The closed end of a robot's spring housing has a 70 mm opening in a flat face, through which a fitter reaches the nut on the spring rod, and this lid keeps dirt and fingers out for the rest of its life. Four M6 threads lie round the opening on a 92 mm circle, the flat face is about 246 mm across, and the rod's end comes no nearer than 21 mm inside the face. It carries no load, sits in a dry hall next to painted castings, and is needed 300 times a year.

Nothing presses on the lid and the rod stays 21 mm away, so a flat disc does the job; it needs no dome or rim.

It is laser cut from 3 mm mild steel, tumbled to take off the edges, and painted like the housing. At 300 a year that needs no tool. The holes are 6.6 mm for the M6 screws.

The diameter is 112 mm. That covers the opening by 21 mm all round and leaves 10 mm from each hole's centre to the edge.

The model, in CadQuery:

```python
"""Balancer lid."""

import cadquery as cq

CLEARANCE = {3: 3.4, 4: 4.5, 5: 5.5, 6: 6.6, 8: 9, 10: 11, 12: 13.5, 16: 17.5, 20: 22}

CAN_LID_BOLTS = (92 / 2, 45, 360, 4)  # radius, start angle, sweep, count
CAN_LID_D, CAN_LID_DEPTH = 112, 3

result = (
    cq.Workplane("XY")
    .circle(CAN_LID_D / 2)
    .extrude(CAN_LID_DEPTH)
    .faces(">Z")
    .workplane(origin=(0, 0, CAN_LID_DEPTH))
    .polarArray(*CAN_LID_BOLTS)
    .hole(CLEARANCE[6])
)
```
